A survey drone's propellers have two blades that fold on pivots. This is the blade for rotors that turn anticlockwise seen from above.

- The disc is 533 mm in diameter, with a pitch of 254 mm.
- The pivot is an upright 8 mm post, 22 mm from the shaft.
- Friction washers of 14 mm outside diameter lie above and below the blade, with 6 mm between them. A spring under the lower one presses with 20 N and takes up differences in thickness.
- The blade must fold past 90° both ways beside a hub 20 mm wide.
- It hovers at 3,000 rpm and reaches 5,000 rpm, where a blade lifts up to 24 N.
- Outdoors, -20 to +50 °C, with dust and grit.
- 40,000 a year, alike enough to run in balance without sorting by hand.

Repeatable weight at this volume points to injection moulding, and the pull to a filled plastic: PA6 with 30% glass.

The pivot end is a plain eye, 15.8 mm across and 6 mm thick, with an 8.3 mm hole. The blade's pull at 5,000 rpm is estimated at 880 N. The eye has 7.5 × 6 = 45 mm² beside its hole, so it carries about 20 MPa from the pull.

The lift bends the blade as well. It acts about 180 mm beyond the pivot: 24 × 180 = 4,300 N mm. The pull acts about 125 mm beyond it, and balances the lift once the blade has risen by 4,300 / (880 × 125) = 0.039, about 2°. Bending the root that far, at 6,200 MPa stiffness and 130 mm⁴, takes 0.039 × √(6,200 × 130 × 880) = 1,040 N mm. The neck beside the eye has a section modulus of about 37 mm³ and an area of 56 mm², so it carries 28 MPa from bending and 16 MPa from the pull. These 44 MPa are under half of the 110 MPa or so at which the moist plastic breaks at room temperature; at 50 °C the margin is smaller.

From 140 mm radius outward the angle follows the 254 mm pitch: 16° there and 10.4° at 220 mm. Further in it is held to 26° at most and runs flat into the eye. The chord is widest, 50 mm, at 70 mm radius and narrows to 11 mm at the tip. Thickness falls from 5.7 to 1.3 mm, which keeps weight near the pivot.

Both edges are 0.8 mm thick, so they fill and resist chipping. The mould parts along the camber line and is gated at the eye.

The part in build123d (millimetres):

```python
"""Propeller blade CCW. The origin is on the pivot's axis, midway up the eye; x runs outward and z up. Radii in the rows are from the shaft."""

from math import cos, radians, sin, tan
from build123d import *

UP = (0, 0, 1)
DOWN = (0, 0, -1)
CUT = Mode.SUBTRACT
SIDES = (1, -1)
PIVOT_X = 22
POST_D = 8
EYE_OD = 16
EYE_T = 6
BLADE_ROWS = [
    (27, 11.4, 0, 5.7, 0, 5.7), (33, 17, 3, 8.5, 0.2, 5.7), (42, 25, 18, 11, 2.4, 5), (55, 42, 26, 16, 5.4, 4.4),
    (70, 50, 26, 19, 6.4, 4), (100, 47, 21, 18, 5.2, 3.6), (140, 41, 16, 15.5, 4.4, 3), (180, 34, 12.7, 12.5, 4, 2.5),
    (220, 27, 10.4, 9, 4, 2), (250, 20, 9.2, 5, 4, 1.6), (266.5, 11, 8.6, -1, 3.8, 1.3),
]
BLADE_EDGE = 0.8
BLADE_CAMBER = 0.035


def peg(at, d, h, way=UP, draft=0):
    """A cylinder from a point along a way; draft narrows it, a negative one widens it."""
    tip = d / 2 - h * tan(radians(draft))
    plane = Plane(at, z_dir=way)
    return Solid.make_cone(d / 2, tip, h, plane) if draft else Solid.make_cylinder(d / 2, h, plane)


def hole(spots, d, h, way=DOWN, draft=0):
    add([peg(at, d, h, way, draft) for at in spots], mode=CUT)


def spun(profile, at=Plane.XY, mode=Mode.ADD):
    """Revolves a profile of (diameter, height) about the plane's normal."""
    with BuildPart() as body:
        with BuildSketch(Plane.XZ):
            Polygon(*[(d / 2, z) for d, z in profile], align=None)
        revolve(axis=Axis.Z)
    add(at * body.part, mode=mode)


def blade_point(row, hand, u, lift=0):
    """The point at the share u of a row's chord, lifted off its camber line."""
    radius, chord, angle, ahead, above, _ = row
    back, up, a = u * chord, 4 * BLADE_CAMBER * chord * u * (1 - u) * (angle > 5) + lift, radians(angle)
    return Vector(radius - PIVOT_X, hand * (ahead - back * cos(a) - up * sin(a)), above - back * sin(a) + up * cos(a))


def blade_section(row, hand):
    shares = [(0.1, 0.68), (0.3, 1), (0.55, 0.85), (0.8, 0.45)]
    nose, tail = blade_point(row, hand, 0), blade_point(row, hand, 1)
    with BuildLine() as section:
        for side in SIDES:
            land = Vector(0, 0, side * BLADE_EDGE / 2)
            skin = [blade_point(row, hand, u, side * (BLADE_EDGE + (row[5] - BLADE_EDGE) * t) / 2) for u, t in shares]
            add(Edge.make_spline([nose + land, *skin, tail + land], parameters=[0, *[u for u, _ in shares], 1]))
        for end in (nose, tail):
            Line(end - land, end + land)
    return Face(section.wire())


hand = 1

with BuildPart() as wing:
    loft([blade_section(row, hand) for row in BLADE_ROWS])
    spun([(0, -EYE_T / 2), (EYE_OD - 0.2, -EYE_T / 2), (EYE_OD - 0.2, EYE_T / 2), (0, EYE_T / 2)], Rot(Z=180))
    hole([(0, 0, EYE_T / 2)], POST_D + 0.3, EYE_T)

result = wing.part
```
